A plastic valve lever needs a separate core where it sits on the stem, to pass 50 N·m in rain and damp. With the stem's end as zero, the stem is a 10.94 mm square with its corners rounded to 13.92 mm and one corner cut to 5.64 mm from the axis, and it stands free for 12 mm above a mounting face that has a 30 mm wide recess, 3 mm deep; an M5 screw from above pulls the lever down on it. The plastic hub round the core is 24.5 mm across, and the lever's arm joins it from 9.5 mm above the stem's end upward. The lever is made 20,000 times a year.

A square in plain plastic would round out, so the torque enters through steel. The blind socket with one odd corner would be slow to machine; pressed and sintered stainless gives it directly, and at this volume the tools pay.

The socket is 11.06 mm wide and 12.5 mm deep, with one corner filled so that the lever fits one way only. Its floor rests on the stem's end, and the screw clamps metal on metal through a 5.5 mm hole. The wall round the socket is at least 2.4 mm.

The outside is 19 mm across with twelve ribs, each 1 mm high and 2.2 mm wide. Over the full 28 mm length they press on the plastic with 5 kN / (12 x 1 x 28) = 15 MPa. The core reaches 15.5 mm above the stem's end, so it also grips the plastic where the arm joins.

The model, in CadQuery:

```python
"""Hub insert. Moulded into the lever's hub and ribbed outside. The lever screw draws the floor of its socket onto the stem's end.
Its origin lies 9.5 mm above the stem's end, where the lever's arm begins."""

import math

import cadquery as cq

FLANGE_Z = 142
STEM_BORE = 14
SQUARE = 11
SQUARE_PLAY = 0.06
STEM_PROUD = 12
KEYED_CORNER = 5.7
SEAM_Z = 163.5
INSERT_D = 19
INSERT_Z = (-22, 6)
INSERT_RIBS = 12
INSERT_RIB = (1, 2.2)
SOCKET_TOP = FLANGE_Z + STEM_PROUD - SEAM_Z


def keyed_square(play):
    """The stem's square with its cut corner, `play` wider than the standard."""
    half = (SQUARE + play) / 2
    cut = (KEYED_CORNER + play) * math.sqrt(2) - half
    return cq.Sketch().polygon(
        [(-half, -half), (half, -half), (half, cut), (cut, half), (-half, half), (-half, -half)]
    )


low, high = INSERT_Z
rib = (
    cq.Workplane("XY", origin=(0, 0, low))
    .box(2 * INSERT_RIB[0], INSERT_RIB[1], high - low, centered=(True, True, False))
    .edges("|Z")
    .fillet(0.3)
    .val()
)
ribs = (
    cq.Workplane("XY")
    .polarArray(INSERT_D / 2, 45, 360, INSERT_RIBS)
    .eachpoint(lambda loc: rib.moved(loc))
)
socket = (
    cq.Workplane("XY", origin=(0, 0, low))
    .placeSketch(keyed_square(SQUARE_PLAY))
    .extrude(SOCKET_TOP - low)
    .intersect(
        cq.Workplane("XY", origin=(0, 0, low))
        .circle(STEM_BORE / 2 + 0.1)
        .extrude(SOCKET_TOP - low)
    )
)

result = (
    cq.Workplane("XY", origin=(0, 0, low))
    .circle(INSERT_D / 2)
    .circle(2.75)
    .extrude(high - low)
    .union(ribs)
    .cut(socket)
)
```
